Please design the back of a wristwatch case, 300 a year. It closes the case against 3 bar, lies on the skin (sweat, no lead allowed) and shows the winding rotor through a window.

Datum: the case's flat underside, 40.4 mm across; "in" is toward the works.
- Case bore 32.4 mm. Round its mouth is a recess 34.3 mm across and 0.55 mm deep, for an O-ring 32.4 × 0.7.
- Six M1.4 threads on an 18.6 mm radius, every 60 degrees. Screws are 2.5 mm long under the head; heads 2.0 mm across, 0.8 high.
- Rotor, 25.2 mm across, from 0.1 to 0.9 mm in; the calibre behind it is 25.6 mm across.
- Window: flat sapphire 27 × 0.8 mm. Its L-shaped gasket has a 0.5 mm wall, to be squeezed to 0.4, and a 0.15 mm foot reaching 0.4 mm under the glass.

The back may stand out 1.6 mm at most. Red-gold colour.

The back must seal twice, at the case and at the window, and stay thin. I turn it from stainless 316 bar, drill it, polish it and plate it with 5 microns of gold. It is lead-free and stiff enough to press evenly on the O-ring.

The plate is 40.2 mm across and 1.3 mm thick. Its flat inner face closes the recess and squeezes the ring from 0.7 to 0.55 mm, 21%, with metal on metal. A 32.34 mm spigot, 0.7 mm high, centres the back in the case bore.

The window's seat is 27.8 mm across and 0.95 mm deep: glass plus gasket foot, so the glass ends flush. A small lead-in guides the gasket. Behind it the bore narrows to 26.2 mm. That leaves a 0.8 mm land against water pressure and lets the rotor turn inside with 0.5 mm all round.

Screw heads sink 0.8 mm, which leaves 0.5 mm under them. The holes lie outside the O-ring, so the screws need no seals.

The model, in OpenSCAD:

```openscad
// Back. z runs in from its outer face; the case's flat underside, the brief's datum, lies at z = BACK_T.

$fn = 96;

PLAY = 0.03;
FREE = 0.1;
BACK_T = 1.3;
MOUTH_W = 0.1;  // the lead-in at the window's gasket
MOUTH_H = 0.17;
ROOM_R = 16.2;
LEDGE_R = 13.1;
EDGE = 0.3;
BACK_R = 20.1;
WINDOW_R = 13.5;
WINDOW_T = 0.8;
SPIGOT_H = 0.7;
GASKET_GAP = 0.4;
GASKET_FOOT = 0.15;
LARGE_D = 1.4;
LARGE_HEAD = 2;
LARGE_HIGH = 0.8;
eps = 0.01;

function polar(r, angle) = [r * cos(angle), r * sin(angle)];

BACK_SCREWS = [for (k = [0:5]) polar(18.6, 30 + 60 * k)];

seat_r = WINDOW_R + GASKET_GAP;
seat_z = WINDOW_T + GASKET_FOOT;
top = BACK_T + SPIGOT_H;

module ring() {
    rotate_extrude($fn = 360)
        polygon([
            [seat_r, MOUTH_H], [seat_r + MOUTH_W, 0], [BACK_R - EDGE, 0], [BACK_R, EDGE],
            [BACK_R, BACK_T], [ROOM_R - PLAY, BACK_T], [ROOM_R - PLAY, top],
            [LEDGE_R, top], [LEDGE_R, seat_z], [seat_r, seat_z],
        ]);
}

module screw_hole() {
    translate([0, 0, -eps]) {
        cylinder(d = LARGE_D + FREE, h = BACK_T + 2 * eps);
        cylinder(d = LARGE_HEAD + FREE, h = LARGE_HIGH + eps);
    }
}

module back() {
    difference() {
        ring();
        for (p = BACK_SCREWS)
            translate(p) screw_hole();
    }
}

back();
```
